Batteries and circuit boards are changed through an opening low in the robot's back. We need its cover, 200 a year.

The opening is 160 mm wide, centred, and runs from the hem at 22 mm above the floor up to 400 mm. Side panels border it left and right, gently curved. Each has two M4 rivet nuts whose flat heads stand 1 mm proud: at 80 mm height, 95 mm from the middle, and at 370 mm height, 92 mm from the middle. Above the opening the back panel's surface lies 3.7 mm deeper than the side panels', and a foam strip 12 mm wide and 7 mm thick will be stuck there, from one side panel to the other.

Soup runs down the back from above and must not get in. The boards inside give off a little heat that should get out. Chairs will hit the cover, and a technician removes it with a hexagon key.

Soup comes from above and heat has to leave, so the cover has to close tight at the top and stay open at the sides. It overlaps the opening by 24 mm at the top and on both sides, which makes it 208 mm wide, from 22 to 424 mm high. The top lap stands 4.75 mm off the back panel and squeezes the 7 mm foam by about a third. But that foam ends at the side panels: the outer 24 mm of the top lap on each side stands 1 mm clear of them, and by itself would let soup run in from above. So a piece of self-adhesive foam strip 2 mm thick, 6 mm wide and 30 mm long is stuck inside each top corner of the cover, along its top edge. The side panel squeezes it to about half, and its inner 6 mm lap over the end of the thick strip, so that no joint stays open between the two.

Along the sides, below this foam, it rests only on the four rivet nut heads. That leaves a slot of about 1 mm behind each edge for warm air, with the lap in front of it to keep drips out.

It follows the curve of the panels beside it. Vacuum forming in ABS gives that shape from 4 mm sheet, with a 2.7 mm wall left. Four 4.5 mm holes take the M4 screws, so one hexagon key opens it.

CAD program (FreeCAD, mm):

```python
"""Hatch."""

import math
import FreeCAD as App
import Part
from FreeCAD import Vector

HEM = 22
SKIRT_PARTING = 45
SKIRT = tuple((z, half, front, SKIRT_PARTING, back, 2.6, 0) for z, half, front, back in (
    (-10, 244, -297, 224), (140, 244, -296, 223), (300, 241, -284, 220), (455, 228, -249, 210), (600, 204, -199, 198),
    (730, 172, -147, 184), (835, 138, -98, 166), (915, 111, -67, 146), (975, 95, -39, 124), (1020, 89, -24, 111), (1055, 94, -20, 128)))
PANEL_WALL = 2.7
LAP = 1
SIDE_FROM = 80
HATCH_TOP, HATCH_LAP, HATCH_LIFT = 400, 24, 1.05  # the opening between the sides and under the back, for batteries and boards
HATCH_SCREW_ZS = (80, 370)
HATCH_SCREW_TURN = 158


def curvatures(rows):
    bend = [[0.0] * len(rows[0]) for _ in rows]
    for _ in range(30):
        for k in range(1, len(rows) - 1):
            bend[k] = [(6 * (a - 2 * b + c) - p - q) / 4 for a, b, c, p, q in zip(*rows[k - 1:k + 2], bend[k - 1], bend[k + 1])]
    return bend


SKIRT_BEND = curvatures(SKIRT)


def between(t):
    """The row at t (0 is the first, 1 the second), on a fair curve through all rows."""
    k = min(max(int(t), 0), len(SKIRT) - 2)
    u = t - k
    return [(1 - u) * a + u * b - u * (1 - u) * ((2 - u) * p + (1 + u) * q) / 6
            for a, b, p, q in zip(SKIRT[k], SKIRT[k + 1], SKIRT_BEND[k], SKIRT_BEND[k + 1])]


def oval(turn, full):
    """A point of the unit section, turn degrees from its front: (across, ahead)."""
    s, c = math.sin(math.radians(turn)), math.cos(math.radians(turn))
    r = (abs(s) ** full + abs(c) ** full) ** (-1 / full)
    return r * s, r * c


def on_skin(t, turn):
    z, half, front, wide, back, full, narrow = between(t)
    across, ahead = oval(turn, min(full, 2.2) + max(full - 2.2, 0) * (0.65 + 0.35 * math.cos(math.radians(turn))))
    return Vector(half * across * (1 - narrow * max(ahead, 0) ** 2), wide - ahead * ((back - front) / 2 + (wide - (front + back) / 2) * ahead), z)


def under_skin(t, turn, depth):
    """The point that lies depth under the skin, and the skin's outward normal."""
    p = on_skin(t, turn)
    normal = ((on_skin(t, turn + 0.01) - p) * 1000).cross((on_skin(t + 0.0001, turn) - p) * 1000)
    normal.normalize()
    return p - normal * depth, normal


def level(z, turn, depth, t):
    """The t near the one given at which the layer depth under the skin reaches z."""
    for _ in range(5):
        t += (z - under_skin(t, turn, depth)[0].z) * 0.01 / (between(t + 0.01)[0] - between(t)[0])
    return t


def seat(z, turn, depth=0):
    """A place on the skin for a fitting: its point, and the direction out of the shell."""
    return under_skin(level(z, turn, 0, sum(r[0] < z for r in SKIRT) - 0.5), turn, depth)


def loop(points):
    curve = Part.BSplineCurve()
    curve.interpolate(Points=points, PeriodicFlag=True, Parameters=[float(k) for k in range(len(points) + 1)])
    return Part.Wire([curve.toShape()])


def skin(depth=0, around=32):
    """The solid inside a skin, or inside the layer that lies depth under it."""
    turns, sections = [180 + 360 * k / around for k in range(around)], []
    for t in (k / 2 for k in range(2 * len(SKIRT) - 1)):
        z = sum(under_skin(t, a, depth)[0].z for a in turns) / around
        points = [under_skin(level(z, a, depth, t) if depth else t, a, depth)[0] for a in turns]
        sections.append(loop([Vector(p.x, p.y, z) for p in points]))
    return Part.makeLoft(sections, True, False, False, 8)


def slab(x=(-600, 600), y=(-600, 600), z=(-200, 1700)):
    return Part.makeBox(x[1] - x[0], y[1] - y[0], z[1] - z[0], Vector(x[0], y[0], z[0]))


def skirt_layer(outside, inside, within):
    return skin(outside).common(within).cut(skin(inside))


def hatch_screws(lift=0):
    """On the outside of the side panels, or lift above it."""
    return [seat(z, s * HATCH_SCREW_TURN, -LAP - PANEL_WALL - lift) for s in (1, -1) for z in HATCH_SCREW_ZS]


def drilled(holes, reach=16):
    return [Part.makeCylinder(d / 2, reach, p - normal * (reach / 2), normal) for (p, normal), d in holes]


half, inside = SIDE_FROM + HATCH_LAP, LAP + PANEL_WALL + HATCH_LIFT
# stands on the heads of four rivet nuts; warm air leaves by the slots behind its sides, which stuck-on foam closes at the top
cover = skirt_layer(-inside - PANEL_WALL, -inside, slab((-half, half), (150, 300), (HEM, HATCH_TOP + HATCH_LAP)))
cover = cover.cut(drilled([(p, 4.5) for p in hatch_screws()]))

result = cover
Part.show(result)
```
